The innermost spring of a robot's balancer is slender and would bow sideways under load, so something must keep it straight from within. The spring is 94 mm across inside and works between 440 and 308 mm long. It stands on a piston, round a hub 81.08 mm across and 20 mm high that can carry the guide; take the hub's foot as datum. A 45 mm rod runs through the middle, and at the end of the stroke, overrun included, a fixed boss comes within 287 mm of the datum. It works in light grease, with only side rubbing from the coils. One goes in each of 3,000 robots a year.

Standard tube does nearly all of this job: mild steel, 90 mm outside and 80 inside, cut and faced to 250 mm.

Outside, it leaves the coils 2 mm of room all round, enough to slide freely and too little to bow far. Inside, the rod passes with 17.5 mm to spare.

The length is a compromise. At 250 mm it supports 57% of the spring at its longest and 81% at its shortest, and still stops 37 mm short of the boss.

One end is bored to 81 mm for a depth of 22 mm. That gives a 0.08 mm press fit on the hub, so no screw or weld is needed. The bore is 2 mm deeper than the hub is high, so the tube's end face seats on the piston before the hub reaches the step inside. Since the coils only rub sideways, S235 is strong enough without hardening.

The part in FreeCAD (millimetres):

```python
"""Guide tube."""

import FreeCAD as App
import Part
from FreeCAD import Vector

LEAD_IN = 0.5
GUIDE_TUBE_D = 90
GUIDE_TUBE_BORE = 80
GUIDE_TUBE_L = 250

outside = GUIDE_TUBE_D / 2
bore = GUIDE_TUBE_BORE / 2
relief = (GUIDE_TUBE_BORE + 1) / 2

# The (radius, z) corners of the half section. Free edges get a lead-in.
points = [
    (outside - LEAD_IN, 0),
    (outside, LEAD_IN),
    (outside, GUIDE_TUBE_L - LEAD_IN),
    (outside - LEAD_IN, GUIDE_TUBE_L),
    (bore + LEAD_IN, GUIDE_TUBE_L),
    (bore, GUIDE_TUBE_L - LEAD_IN),
    (bore, 22),
    (relief, 22),
    (relief, LEAD_IN),
    (relief + LEAD_IN, 0),
]
corners = [Vector(r, 0, z) for r, z in points]
half_section = Part.Face(Part.makePolygon(corners + corners[:1]))

result = half_section.revolve(Vector(0, 0, 0), Vector(0, 0, 1), 360)
Part.show(result)
```
